A gas spring eases the fold-down door of a heated laboratory cabinet. Its upper end hooks on a ball stud in the chamber's side wall, which is too thin to hold the stud. Design the anchor behind the wall.

- Wall: 1.2 mm stainless sheet with a 6.6 mm hole for the stud.
- Stud: M6, 12.5 mm long under its collar, screwed in from inside the chamber. The back can't be reached once the cabinet is closed.
- Pull: 200 N along the wall, at the ball's centre, 11 mm from the wall's inner face.
- Room: a 74 × 74 mm opening in the insulation, centred on the hole and 20 mm deep.
- The place is dry and reaches at most 60 °C.
- One per cabinet, 400 cabinets a year.

The wall alone would give an M6 stud little more than one turn of thread, and the pull acts 11 mm away from it. The anchor must therefore hold the thread and stiffen the sheet round it.

A plate does both: 60 × 60 × 8 mm, with one M6 thread through its middle, welded to the back of the wall. Its 8 mm gives eight full turns. The stud reaches 11.3 mm past the wall, so it fills the thread and ends 3.3 mm beyond the plate, well within the 20 mm of depth.

The pull acts 12.2 mm from the plate and tilts it with 200 × 12.2 = 2.4 N·m. Spread over 60 mm, that is about 41 N at opposite edges of the plate, instead of a sharp bend at the hole. Some 7 mm stays free all round for the weld.

It sits outside the wet chamber, so laser-cut S235 will do, powder-coated after welding with the thread masked.

The model, in CadQuery:

```python
"""Damper pad."""

import cadquery as cq

PAD_T = 8

result = (
    cq.Workplane("XY")
    .box(60, 60, PAD_T, centered=(True, True, False))
    .edges("|Z")
    .fillet(4)
    .faces(">Z")
    .workplane()
    .hole(6)
)
```
